This link joins a robot's frame to a wheel carrier through two parallel 10 mm pins, 110 mm apart, and swings 11 degrees up and 5 down. At each pin a pair of lugs has its outer faces 32 mm to each side of the middle, and the lugs reach 11 mm past the pin toward the other one; flanged bushes, 12 mm outside with 18 mm flanges 1 mm thick, run against those faces with 0.2 mm of play a side, and a damper 39 mm across passes between the pins from one end. Full drive torque pushes the wheel end sideways with 1.35 kN; the place is wet and gritty, and 480 are needed a year.

The damper needs an open middle, so the arm has two legs and one cross bar near one end. I mill it from 19.05 mm 6061-T6 plate, roughed out by laser. That thickness backs the whole 18 mm bush flange.

The legs run from 33.2 to 50 mm off the middle: lug face, play and flange set the inner figure. Their faces are milled, because that play depends on them. Both 12 mm bores are reamed in line.

The bar starts 15 mm from the pin. At 11 degrees its corner comes to 12.9 mm, still 1.9 clear of the lugs. Two 6.6 mm holes in it hold the arm down for milling.

The lugs push on one leg at a time, 78 mm beyond the bar: 1,350 × 78 / 896 mm³ = 118 MPa, about half the yield. The surface stays bare, as 6061 protects itself with its own oxide.

The part in FreeCAD (millimetres):

```python
"""Suspension arm. Two legs and a cross bar; the damper passes between the long ends. The legs' faces are milled, for the bushes' flanges, the pin's head and its clip."""

import math
import FreeCAD as App
import Part
from FreeCAD import Vector

ARM_T = 19.05
CLEAR = {3: 3.4, 4: 4.5, 5: 5.5, 6: 6.6, 8: 9.0}
ARM_L = 110
LEG_X, CROSS_BAR = (33.2, 50), (15, 32)
ARM_HOLD_DOWN = [(x, sum(CROSS_BAR) / 2) for x in (-12, 12)]  # for the screws that hold an arm on the mill
BUSH_D = 12


def path(points):
    """A closed wire through corners (x, y, radius)."""
    corners, edges, stops = [Vector(x, y, 0) for x, y, r in points], [], []
    for k, at in enumerate(corners):
        r = points[k][2]
        a = (corners[k - 1] - at).normalize()
        b = (corners[(k + 1) % len(corners)] - at).normalize()
        half = a.getAngle(b) / 2
        middle = at + (a + b).normalize() * (r / math.sin(half) - r)
        stops.append((at + a * (r / math.tan(half)), middle, at + b * (r / math.tan(half))))
    for k, (start, middle, end) in enumerate(stops):
        edges.append(Part.Arc(start, middle, end).toShape())
        onward = stops[(k + 1) % len(stops)][0]
        edges.append(Part.LineSegment(end, onward).toShape())
    return Part.Wire(edges)


def mirrored(half):
    """A whole outline from its half at x >= 0."""
    return [*half, *[(-p[0], *p[1:]) for p in reversed(half) if p[0]]]


ARM_END = ARM_T / 2
ARM = mirrored([(LEG_X[0], CROSS_BAR[0], 5), (LEG_X[0], -ARM_END, 1), (LEG_X[1], -ARM_END, 2), (LEG_X[1], ARM_L + ARM_END, 2), (LEG_X[0], ARM_L + ARM_END, 1), (LEG_X[0], CROSS_BAR[1], 10)])

face = Part.Face(path(ARM))
face.translate(Vector(0, 0, -ARM_T / 2))
arm = face.extrude(Vector(0, 0, ARM_T))

holes = [Part.makeCylinder(CLEAR[6] / 2, ARM_T, Vector(x, y, -ARM_T / 2)) for x, y in ARM_HOLD_DOWN]
holes += [Part.makeCylinder(BUSH_D / 2, 2 * LEG_X[1], Vector(-LEG_X[1], y, 0), Vector(1, 0, 0)) for y in (0, ARM_L)]

result = arm.cut(holes)
Part.show(result)
```
